Please draw the lid over a robot's battery bay. The bay's opening is 194 × 194 mm in a flat sheet deck that slopes 8°. Taking its centre as datum, eight M4 threaded standoffs stand at the corners and mid-sides of a 211 mm square. They rise 2 mm above the deck and are 5 deep in all. A foam seal, 3 mm thick when free, lies round the opening on the deck. Screw heads along the deck's sides leave 232 mm across for the lid.

It must keep out rain and dust, and come off by hand in the field with gloves on, many times. It carries no load beyond a hand leaning on it. We need one a year.

A flat lid is enough here, because the standoffs do the precise work. It seats metal to metal on them, so the foam is always squeezed from 3 to 2 mm, however hard someone turns the screws.

I cut it from 2 mm 5052 sheet by laser, with no bends. At 226 square it overlaps the opening by 16 on every side and stays 3 clear of the deck's screw heads. The corners are rounded to 10, which is kinder to gloves.

Eight plain holes of 4.5 match the standoffs. With screws at the mid-sides too, the lid spans only 105.5 between them, so a thin sheet still presses the seal. Knurled thumb screws M4 × 8 pass the 2 mm lid and fill the 5 mm standoff, and need no tool.

The part in build123d (millimetres):

```python
"""Battery hatch."""

from functools import cache
from build123d import *

CLEAR = {3: 3.4, 4: 4.5, 5: 5.5, 6: 6.6, 8: 9}  # clearance holes
HATCH = 226
HATCH_SCREWS = 211
HATCH_T = 2
SIDES = (1, -1)


def polar(r, angle):
    return Vector(r, 0).rotate(Axis.Z, angle)


def circle_of(d, count, start=0):
    return [tuple(polar(d / 2, start + k * 360 / count))[:2] for k in range(count)]


def corners(w, h, at=(0, 0)):
    return [(at[0] + i * w / 2, at[1] + j * h / 2) for i in SIDES for j in SIDES]


def above(points, z):
    """Mouths of holes, or seats of screws, that face up."""
    return [Pos(x, y, z) for x, y, *_ in points]


def through(points, d, z=0):
    with Locations(*above(points, z)):
        Hole(d / 2)


HATCH_PATTERN = corners(HATCH_SCREWS, HATCH_SCREWS) + circle_of(HATCH_SCREWS, 4)


@cache
def make_hatch():
    with BuildPart() as hatch:
        with BuildSketch():
            RectangleRounded(HATCH, HATCH, 10)
        extrude(amount=HATCH_T)
        through(HATCH_PATTERN, CLEAR[4])
    return hatch.part


result = make_hatch()
```
